- Closes the back and both flanks of an indoor patrol robot, behind one large opening in its outer shell.
- Datum: floor, midway between the drive wheels; y rearward, z up, mm.
- Shell's inner face: flanks 298 from the middle and back at y 386, both at z 203, leaning in 0.135 and 0.35 per mm of height; corners R37.
- Opening: z 203 to 588; front edge through y 135 (foot), 15 (z 480) and 175 (top).
- Speakers, one a flank: y 90, z 428, 78 square, four M3 on a 63 square.
- Hatch on the back: 392 × 370, centred at z 384; six M4 at x ±184, rows 155 apart. A 172 × 214 battery passes.
- At z 262: 22 mm key switch, x −222; 20 mm socket, x 222.
- Corner sensors: 18 mm barrel, 24 mm head, z 266.
- Trim strips bond along the flanks' feet.
- Wiped daily; 120 a year.

Flat leaning walls joined by plain round corners can be unrolled, so one 3 mm ABS sheet makes the whole cover. It is routed flat with all its openings and then formed hot over a buck. A laser won't do: it melts the edges of ABS and drives off hydrogen cyanide. At 120 a year a mould of this size would not pay.

The sheet runs 14 to 17 mm past the shell's opening at the top and front, as a lap for the bond. The hatch opening is 340 × 350 mm, which passes the battery easily and leaves 14 mm from its edge to the screw lines.

Each speaker sounds through seven of nine slots, 5 mm high; the top and bottom ones lie beyond its frame. The rows 33 mm above and below the middle are cut short, at 44 mm, because the speaker's screws stand beside them.

The corner sensors' holes lie where the sheet bends, so I open them to 20.2 mm for the 18 mm barrels. The 24 mm heads cover the play.

CAD program (CadQuery, mm):

```python
"""Rear cover."""

import math
import cadquery as cq

SIDES = (-1, 1)
FAR = 700
WALL = 3
BODY_SIDE = (306, 165, 0.135)
BODY_REAR = (250, 600, 0.35)
REAR_R = 40
TAIL_TOP = 203
PANEL = [(135, TAIL_TOP), (15, 480), (175, 588)]  # side opening: foot, knee and head of its front edge
SONAR_Z = 266
CORNER_SONAR_D = 18
SPEAKER_AT, SPEAKER_PITCH = (90, 428), 63


def reach(wall, z, inset=0):
    """How far a leaning wall stands from the middle at a height, or a wall parallel to it further in."""
    at, level, lean = wall
    return at - lean * (z - level) - inset * math.hypot(1, lean)


def on_rear(wall, x, z, inset=0):
    return cq.Plane((x, reach(wall, z, inset), z), (-1, 0, 0), (0, 1, wall[2]))


def on_side(wall, side, y, z, inset=0):
    return cq.Plane((side * reach(wall, z, inset), y, z), (0, side, 0), (side, 0, wall[2]))


def panel_body(margin):
    """The part of the body behind the side openings, with round rear corners."""
    (foot, knee, head), flare = PANEL, margin * 1.3
    low, high = foot[1], head[1] + margin
    across = (
        cq.Workplane("XZ")
        .polyline([
            (-reach(BODY_SIDE, low, WALL), low),
            (reach(BODY_SIDE, low, WALL), low),
            (reach(BODY_SIDE, high, WALL), high),
            (-reach(BODY_SIDE, high, WALL), high),
        ])
        .close()
        .extrude(FAR, both=True)
    )
    return (
        cq.Workplane("YZ")
        .polyline([
            (foot[0] - flare, low),
            (reach(BODY_REAR, low, WALL), low),
            (reach(BODY_REAR, high, WALL), high),
            (head[0] - margin / 3, high),
            (knee[0] - flare, knee[1] + margin / 3),
        ])
        .close()
        .extrude(FAR, both=True)
        .edges("|X").edges("<Y").fillet(40)
        .intersect(across)
        .faces(">Y").edges("not |X").fillet(REAR_R - WALL)
    )


def draped(faces, openings, thickness):
    """Sheet that lies behind the faces, with its openings cut square to the sheet."""
    pieces = [part.thicken(-thickness) for face in faces for part in face.cut(*openings).Faces()]
    return cq.Workplane(obj=pieces[0].fuse(*pieces[1:]).clean())


def corner_sonar_hole(side):
    """On the round rear corners of the black cover, looking out and a little back."""
    way = (on_side(BODY_SIDE, side, 0, 0).zDir * 2 + on_rear(BODY_REAR, 0, 0).zDir).normalized()
    z = SONAR_Z - way.z * (REAR_R - WALL)
    middle = cq.Vector(side * reach(BODY_SIDE, z, REAR_R), reach(BODY_REAR, z, REAR_R), z)
    return cq.Solid.makeCylinder(CORNER_SONAR_D / 2 + 1.1, 12, middle + way * (REAR_R - WALL - 6), way)


def speaker_plane(side):
    return on_side(BODY_SIDE, side, *SPEAKER_AT, 2 * WALL)


HATCH_W, HATCH_H, HATCH_Z, HATCH_SCREWS = 340, 350, 384, (368, 155)
SWITCH_AT, SOCKET_AT = (-222, 262), (222, 262)


def on_back(x, z, inset=WALL):
    return on_rear(BODY_REAR, x, z, inset)


def make_rear_cover():
    """Black ABS behind the white shell: both side panels and the back, with speaker outlets and the opening for the hatch."""
    # the sides, the back and the round corners between them
    skin = panel_body(14).faces().filter(
        lambda f: abs(f.normalAt().x) > 0.01 or f.normalAt().y > 0.01
    )
    cover = draped(skin.vals(), [corner_sonar_hole(side) for side in SIDES], WALL)

    for side in SIDES:
        outlets = (
            cq.Workplane(speaker_plane(side))
            .workplane(offset=WALL)
            .rarray(SPEAKER_PITCH, SPEAKER_PITCH, 2, 2)
            .circle(1.7)
            .extrude(-WALL)
        )
        for k in range(-4, 5):
            length = 2 * math.sqrt(52 ** 2 - (11 * k) ** 2) * (0.55 if abs(k) == 3 else 0.8)
            slot = (
                cq.Workplane(speaker_plane(side))
                .workplane(offset=WALL)
                .pushPoints([(0, 11 * k)])
                .slot2D(length, 5)
                .extrude(-WALL)
            )
            outlets = outlets.union(slot)
        cover = cover.cut(outlets)

    hatch = cq.Sketch().rect(HATCH_W, HATCH_H).vertices().fillet(15).reset()
    cover = cover.cut(cq.Workplane(on_back(0, HATCH_Z)).placeSketch(hatch).extrude(-WALL))
    cover = cover.cut(
        cq.Workplane(on_back(0, HATCH_Z)).rarray(*HATCH_SCREWS, 2, 3).circle(2.25).extrude(-WALL)
    )
    for place, diameter in ((SWITCH_AT, 22.3), (SOCKET_AT, 20.2)):
        cover = cover.cut(cq.Workplane(on_back(*place)).circle(diameter / 2).extrude(-(WALL + 1)))
    return cover


result = make_rear_cover()
```
